Bottom plate of a vacuum gripper's head. It carries bought suction cups and feeds them from the chamber above.

- Cartons: up to 15 kg and 250 mm high, with tops from 200 x 150 mm. They are held by the middle and carried level, with sideways acceleration up to 2.45 m/s2 in any direction.
- Cups: 30 mm across, 37 N each at 0.6 bar, with a G1/8 shank 7.5 mm long.
- Above, about the same centre: a frame 138 x 104 mm with a 114 x 78 mm window and a 1 mm gasket.
- Six M4 screws with 7 mm heads clamp the stack from the cups' side, at (±35, ±44.5), (-62, 17.5) and (62, -17.5).
- Every cup must open into the chamber.
- 400 plates a year.

Weight alone would need four cups, but sideways acceleration tips the carton: 15 x 2.45 x 0.125 = 4.6 Nm. Twelve cups in a 4 x 3 grid at 35 mm pitch share the weight at 12 N each. Tipping adds 16 N at the outer cups across the short side, 13 N along the long side and 21 N at a corner on a diagonal. The worst cup then holds 33 of its 37 N.

The grid covers 135 x 100 mm, inside the smallest carton top, and 5 mm stays free between cups. Each clamp screw lies midway between two cups, where its head clears their lips by 1.4 mm.

The plate is milled from 6061, 134 x 100 x 13 mm. The G1/8 threads go right through, so a 7.5 mm shank seats fully and the rest of the hole leads to the chamber.

CAD program (CadQuery, mm):

```python
"""Cup plate, upside down: the frame's side is at z = 0, and the cups' side at z = 13."""

import cadquery as cq

CLEARANCE = {2.5: 2.9, 3: 3.4, 4: 4.5, 5: 5.5, 6: 6.6, 8: 9, 10: 11, 14: 15.5, 16: 18}
G18 = 9.73  # pipe thread ISO 228 G1/8
GRIPPER_PLATES = [(142, 108, 28, 21), (138, 104, 26, 15), (134, 100, 24, 13)]  # length, width, corner, thickness
GRIPPER_SCREWS = [(x, y) for x in (-35, 35) for y in (-44.5, 44.5)] + [(-62, 17.5), (62, -17.5)]
CUP_PITCH = 35
CUP_GRID = (4, 3)

length, width, corner, thick = GRIPPER_PLATES[2]

plate = (
    cq.Workplane("XY")
    .box(length, width, thick, centered=(True, True, False))
    .edges("|Z")
    .fillet(corner)
    .faces(">Z")
    .workplane(origin=(0, 0, thick))
    .pushPoints(GRIPPER_SCREWS)
    .hole(CLEARANCE[4])
    .faces(">Z")
    .workplane(origin=(0, 0, thick))
    .rarray(CUP_PITCH, CUP_PITCH, *CUP_GRID)
    .hole(G18)
)

result = plate
```
